This part carries the stator and shaft bearings of a flooded thruster motor. Heights run from the mounting face toward the propeller; angles are about the shaft.

- Mounting: a plastic floor with a 10.3 mm centre hole. Three M2.5 screws come through it on radius 11.5, at 30°, 150° and 270°, and reach 3.4 beyond the face
- Stator: bore 9.04 mm from height 5.5 to 17, recessed to 12 mm across below that; windings begin at 4.8. Its 4.4 mm lead neck runs to the floor at radius 10, angle 90°
- Shaft: 4 mm, in two flanged bushes, 5.5 mm outside, flanges 0.75 thick
- Rotor: inner face at height 19.85; its 32 mm ring begins at 6. A thrust washer sits 3.4 on the other side of the face
- Loads: 14 N of thrust, 0.35 N·m peak torque
- The stator's heat must reach the water; sea water all round
- 8,000 a year

Stator, bushes and the floor's centre hole share the shaft's axis, so one turned piece keeps them in line. Aluminium 6061-T6 leads the stator's heat to the water, and anodising protects it.

A 30 mm flange, 4 mm thick, takes the three M2.5 threads and a 4.5 mm hole for the lead neck. A 10 mm pilot, 2.5 mm long, centres it in the floor.

The 9 mm post carries the stator, which is bonded on. Peak torque puts 350/4.5 = 78 N on 325 mm² of bond, or 0.24 MPa. An 11 mm shoulder fits into the stator's recess and stops it at 5.5 mm, so the windings stay 0.8 mm off the flange.

One 5.5 mm bore runs right through and takes a bush at each end, which leaves the post a 1.75 mm wall. The post ends at 19 mm; with the bush's flange on it, the gap to the rotor's face is 0.1 mm.

The part in CadQuery (millimetres):

```python
"""Motor base. The mounting face lies at z = 0 and the propeller toward -z, so a height of 19 is z = -19."""

from math import cos, radians, sin
import cadquery as cq


def polar(r, angle):
    return r * cos(radians(angle)), r * sin(radians(angle))


POD_SCREW_R = 11.5
POD_SCREWS = (30, 150, 270)
LEAD_R = 10
PILOT_D = 10
BASE_T = 4
POST_END = -19
BASE_PILOT = 2.5
MOTOR_BASE = ([(4.1, POST_END), (4.5, POST_END + 0.4), (4.5, -5.5), (5.5, -5.5), (5.5, -BASE_T), (14.7, -BASE_T), (15, 0.3 - BASE_T), (15, 0), (PILOT_D / 2, 0), (PILOT_D / 2, BASE_PILOT - 0.5), (4.5, BASE_PILOT)],
              [(3.05, POST_END), (2.75, POST_END + 0.3), (2.75, BASE_PILOT - 0.3), (3.05, BASE_PILOT)])

outside, inside = MOTOR_BASE

result = (
    cq.Workplane("XZ")
    .polyline([*outside, *inside[::-1]])
    .close()
    .revolve(360, (0, 0, 0), (0, 1, 0))
    # a thread is plain, at its major diameter
    .copyWorkplane(cq.Workplane("XY"))
    .pushPoints([polar(POD_SCREW_R, a) for a in POD_SCREWS])
    .hole(2.5)
    .copyWorkplane(cq.Workplane("XY"))
    .pushPoints([(0, LEAD_R)])
    .hole(4.5)
)
```
